Three a year are needed of the last gear in a small electric car's rear axle, which turns the differential at about 200 rpm in grease and carries 34 N m steadily and 64 N m at peak. It is driven by a 17-tooth spur pinion of module 2, 20° pressure angle and 18 mm face, on a parallel axis 83 mm away. The differential offers a 68 mm spigot, 19 mm long, in front of a flange 8 mm thick with six 6.6 mm holes on an 80 mm circle for M6 x 20 screws from behind; measured from that flange's face the pinion's teeth run from 2 mm behind to 16 mm ahead, the next gear begins at 20 mm, and the case wall lies 70.5 mm from the axis.

Centre distance and pinion settle the teeth: 2 x 83 / 2 − 17 = 66. The tip circle is then 136 mm, which leaves 2.5 mm to the case wall.

Peak tooth force is 64 / 0.066 = 970 N. With a 14 mm face the root stress is 970 / (14 x 2 x 0.42) = 82 MPa, modest for 42CrMo4. The pinion overlaps that face by 2 mm on each side, so small axial errors don't shorten the contact.

The blank is turned with a 68.02 mm bore that centres on the spigot, then hobbed. Six M6 threads take the screws directly: 20 mm less the 8 mm flange leaves 12 mm in the gear, so no nuts stand out toward the next gear.

Six 18 mm holes between the screws remove about 170 g. They leave 6 mm under the tooth roots and 5.5 mm round the bore.

CAD program (CadQuery, mm):

```python
"""Final gear."""

import math
import cadquery as cq

FINAL_M = 2
FINAL_TEETH = 66
BACKLASH = 0.1
DIFF_D = 68
DIFF_PCD = 80
FINAL_W = 14
FINAL_HOLES = (6, 97, 18)


def tooth_gap(module, teeth, width):
    """The gap after the tooth that lies on +X: two involute flanks and the root."""
    pitch, base, root = module * teeth / 2, module * teeth / 2 * math.cos(math.radians(20)), module * (teeth / 2 - 1.25)

    def involute(r):
        a = math.acos(min(base / r, 1))
        return math.tan(a) - a

    def half_tooth(r):
        return (math.pi * module - 2 * BACKLASH) / (4 * pitch) + involute(pitch) - involute(r)

    def at(r, a):
        return (r * math.cos(a), r * math.sin(a))

    start = max(base, root)
    radii = [start + (pitch + 1.2 * module - start) * (k / 4) ** 1.4 for k in range(5)]
    one = [at(r, half_tooth(r)) for r in radii]
    other = [at(r, 2 * math.pi / teeth - half_tooth(r)) for r in radii]
    return (
        cq.Workplane("XY")
        .moveTo(*one[0])
        .spline(one[1:], includeCurrent=True)
        .lineTo(*other[-1])
        .spline(other[-2::-1], includeCurrent=True)
        .close()
        .extrude(width)
    )


def cut_teeth(body, module, teeth, width):
    gap = tooth_gap(module, teeth, width).val()
    gaps = [gap.rotate(cq.Vector(0, 0, 0), cq.Vector(0, 0, 1), 360 * k / teeth) for k in range(teeth)]
    return body.cut(cq.Workplane(obj=cq.Compound.makeCompound(gaps)))


blank = (
    cq.Workplane("XY")
    .circle(FINAL_M * (FINAL_TEETH + 2) / 2)
    .circle((DIFF_D + 0.02) / 2)
    .extrude(FINAL_W)
    .faces("|Z")
    .edges()
    .chamfer(0.5)
)

count, pcd, hole_d = FINAL_HOLES
gear = (
    cut_teeth(blank, FINAL_M, FINAL_TEETH, FINAL_W)
    .faces(">Z")
    .workplane(origin=(0, 0, 0))
    .polarArray(DIFF_PCD / 2, 0, 360, 6)
    .hole(6)
    .faces(">Z")
    .workplane(origin=(0, 0, 0))
    .polarArray(pcd / 2, 30, 360, count)
    .hole(hole_d)
)

result = gear
```
